This is the upper cover of a battery hoist that hangs from a ceiling rail over patients. Heights are below the rail's underside; x runs along the rail from the lifting tape.
- It meets the lower cover at 60: 374 by 286 outside, corners 40, sides bowed out 8, centred at x = −20.
- A trolley plate passes over it, its underside at 14.5.
- Four chassis ears rise through it to that plate, within 160 by 79 about the tape.
- The trolley's two pivots, up to 34 across, hang from that plate through it to 33.5, at x = −38 and 38; the charge leads come down between them.
- It is screwed to the chassis with M4 at x = −118 and 98, on a face at 33.2.
- A status lamp with a 16 mm barrel sits at x = −90, 62 to one side.
- Dripping water must stay out (IP21). Batteries and a 10 A motor are inside, so it must resist flame.
- No load; 400 a year.

Flame-retardant ABS, injection moulded, gives shell, screw wells and rim in one shot. The walls are 2.3 mm with 1° of draft, and the mould parts at the lower edge.

The top lies at 18, which leaves 3.5 mm under the trolley plate. One opening of 164 by 82 clears all four ears by at least 1.3 mm. A collar round it rises to 0.2 mm below the plate, so water on the lid runs round the opening and not in. The top's edges are bevelled.

The screw face is 15 mm below the top, so each screw sits in a well, 12 mm wide at the mouth, whose floor rests on the chassis. The heads stay out of the trolley's way.

At the seam a 4 mm tongue, the outer half of the wall, goes down outside the lower cover. It lines up the two shells and sheds drips. A tongue inside the lower cover would lap the joint the wrong way: water that creeps into the seam would run down the tongue's outside and over the lower cover's step into the housing. Here it would have to climb 4 mm. The lower cover's designer is asked to put its step on the outside to match: 4.3 mm high and 1.225 mm deep at the seam, with 1° of draft, which leaves the tongue 0.15 mm of play.

The model, in build123d:

```python
"""Lid."""

import math
from functools import cache
from build123d import *

TROLLEY_T = 9.53
TROLLEY_TOP = -5
EAR_Z = TROLLEY_TOP - TROLLEY_T
CASE_X, CASE_TOP, SEAM_Z, CASE_FOOT, CASE_WALL, CASE_DRAFT = -20, -18, -60, -255, 2.3, 1
CASE_PLAN = (374, 286, 40)  # length, width and corner radius at the seam
CASE_BOW, BEVEL_BOW = 8, 1  # how far each side bows out, and each side of the bevels
TUB_BEVEL = [(CASE_FOOT, 324, 238, 52), (CASE_FOOT + 16, 351, 263, 46), (CASE_FOOT + 56, 384, 296, 42)]  # height, length, width, corner radius
LID_BEVEL = [(CASE_TOP, 312, 224, 58), (CASE_TOP - 14, 352, 264, 54), (CASE_TOP - 54, 404, 316, 50)]
LIP_H, LIP_PLAY = 4, 0.15
COLLAR = (164, 82)  # the opening for the trolley
CUP_D = 12
LID_SCREWS = [(-118, 0), (98, 0)]
LAMP_AT = (-90, 62)
PANEL_HOLE = 16.4
SHEET_T = 4.76
SIDE_TOP = -38
CLEAR = {3: 3.4, 4: 4.5, 5: 5.5, 6: 6.6, 8: 9, 10: 11}


def plan(z, length, width, radius, inset=0, bow=CASE_BOW):
    """The housing's outline at height z: four bowed sides and round corners."""
    a, b = length / 2 - inset, width / 2 - inset
    corners = [(a - bow, b - bow), (bow - a, b - bow), (bow - a, bow - b), (a - bow, bow - b)]
    with BuildSketch(Plane((CASE_X, 0, z))) as outline:
        with BuildLine():
            for k, crown in enumerate([(0, b), (-a, 0), (0, -b), (a, 0)]):
                ThreePointArc(corners[k], crown, corners[(k + 1) % 4])
        make_face()
        fillet(outline.vertices(), radius - inset)
    return outline.sketch


def walls(z0, z1, inset, way):
    """The drafted sides from z0 to z1; they lean in away from the seam, up (way 1) or down (-1)."""
    lean = math.tan(math.radians(CASE_DRAFT)) * way
    return Solid.make_loft([plan(z, *CASE_PLAN, inset + lean * (z - SEAM_Z)).wire() for z in (z0, z1)])


@cache
def case_body(way, inset=0, past=0):
    """The lid (way 1) or the tub (-1) as a solid: the sides, cut by the bevel. inset: for the room inside; past: how far it runs on beyond the seam."""
    sections = [plan(z - way * inset, *size, inset / 2, BEVEL_BOW) for z, *size in (LID_BEVEL if way > 0 else TUB_BEVEL)]
    with BuildPart() as body:
        add(Solid.make_loft([section.wire() for section in sections]))
        extrude(sections[-1], -CASE_FOOT, dir=(0, 0, -way))
        add(walls(SEAM_Z - way * past, CASE_TOP + 5 if way > 0 else CASE_FOOT - 5, inset, way), mode=Mode.INTERSECT)
    return body.part


def cup(x, y, z0, z1, grow):
    """A screw's well from its mouth at z0 to z1; grow: for its outside."""
    way, depth = math.copysign(1, z1 - z0), abs(z1 - z0)
    return Solid.make_cone(CUP_D / 2 + grow, CUP_D / 2 + grow - depth * math.tan(math.radians(CASE_DRAFT)), depth, Plane((x, y, z0), z_dir=(0, 0, way)))


LID_FOOT = SIDE_TOP + SHEET_T


def collar():
    """Stands round the trolley's opening, and keeps drips out."""
    with BuildPart() as rim:
        with BuildSketch(Plane.XY.offset(CASE_TOP - 1)):
            RectangleRounded(COLLAR[0] + 2 * CASE_WALL, COLLAR[1] + 2 * CASE_WALL, 2 + CASE_WALL)
        extrude(amount=EAR_Z - 0.2 - CASE_TOP + 1, taper=CASE_DRAFT)
    return rim.part


with BuildPart() as lid:
    add(case_body(1, 0, LIP_H))
    add(collar())
    add(case_body(1, CASE_WALL, LIP_H + 1), mode=Mode.SUBTRACT)
    add(walls(SEAM_Z, SEAM_Z - LIP_H - 1, CASE_WALL / 2 - LIP_PLAY / 2, 1), mode=Mode.SUBTRACT)  # leaves the tongue, which laps outside the tub
    with BuildSketch(Plane.XY.offset(CASE_TOP - CASE_WALL)):
        RectangleRounded(*COLLAR, 2)
    extrude(amount=10, taper=CASE_DRAFT, mode=Mode.SUBTRACT)
    for x, y in LID_SCREWS:
        add(cup(x, y, CASE_TOP - 1, LID_FOOT, CASE_WALL))
        add(cup(x, y, CASE_TOP, LID_FOOT + CASE_WALL, 0), mode=Mode.SUBTRACT)
    with Locations((*LAMP_AT, CASE_TOP)):
        Hole(PANEL_HOLE / 2, CASE_WALL)
    with Locations(*[(x, y, LID_FOOT) for x, y in LID_SCREWS]):
        Hole(CLEAR[4] / 2, CASE_WALL)

result = lid.part
```
